- Purpose: let an M5 bolt clamp a drone's hollow wing to its pod without crushing the wing. There are two per aircraft, 200 a year.
- Heights are from the wing's chord plane. At the bolt the upper skin's outside is at +12.9 mm and the lower skin's at −8.7 mm. The upper skin rises aft: 7 mm ahead of the bolt it is at +11.5 mm, and 7 mm behind at +14.1 mm.
- Below the wing the bolt enters a brass insert, 10 mm deep, set flush in a 13 mm nylon boss of the pod. Both tops are at −9.1 mm, and the clamping force must reach them directly.
- The bolt is a button-head M5 × 25, with a head 9.5 mm across and 2.75 mm high. It must not stand above the skin.
- A glued-in nylon boss, 19 mm across, surrounds the part. Its bore and the holes in the skins will follow the part's shape.
- Load: about 1 kN of bolt tension, and up to 300 N of pull between wing and pod.
- Outdoor use; the bolt is removed often.

Clamping force should run through metal from the bolt's head to the pod's boss, so this is a turned bush in 6061-T6, anodised against weather.

It is 20.5 mm long. The bottom stands 0.4 mm below the lower skin and lands on the insert and the boss round it. The skin slopes and the top is flat: if the top lay only 0.4 mm under the upper skin on the bolt's axis, the front edge of the 14 mm head would stand 1.0 mm above the skin. So the top is 1.1 mm lower, at +11.4 mm. That is 1.5 mm under the skin on the axis and 0.1 mm under it at the front edge.

The shank is 10 mm with a 5.5 mm bore: 55 mm² of metal, or 18 MPa at 1 kN. A 14 mm head, 4.9 mm high, gives a shoulder that bears on the nylon boss, so the glue isn't the only hold.

A counterbore of 10.5 × 2.9 mm sinks the bolt's 2.75 mm head fully and leaves 2 mm of floor above the shoulder. Below that floor 17.6 mm of bush remains, so the 25 mm bolt reaches 7.4 mm into the insert. A 0.3 mm chamfer leads the shank into its bore.

CAD program (OpenSCAD, mm):

```openscad
// Pod front bush.

$fn = 96;

BUSH_SHANK = 10;
BUSH_BORE = 5.5;
BUSH_HEAD_H = 6;
BUSH_HEAD = 14;
BUSH_WELL = [10.5, 4];  // counterbore for ISO 7380 M5
BUSH_LOWERED = 1.1;  // brings the top's front edge under the sloping skin; shoulder and counterbore's floor stay

h = 21.6;  // height in the wing, before the top is lowered
bore = BUSH_BORE / 2;
rim = h - BUSH_LOWERED;

// (radius, z) round a bush, from its bottom face
bush_profile = [
    [bore, 0],
    [BUSH_SHANK / 2 - 0.3, 0],
    [BUSH_SHANK / 2, 0.3],
    [BUSH_SHANK / 2, h - BUSH_HEAD_H],
    [BUSH_HEAD / 2, h - BUSH_HEAD_H],
    [BUSH_HEAD / 2, rim],
    [BUSH_WELL[0] / 2, rim],
    [BUSH_WELL[0] / 2, h - BUSH_WELL[1]],
    [bore, h - BUSH_WELL[1]]
];

rotate_extrude()
    polygon(bush_profile);
```
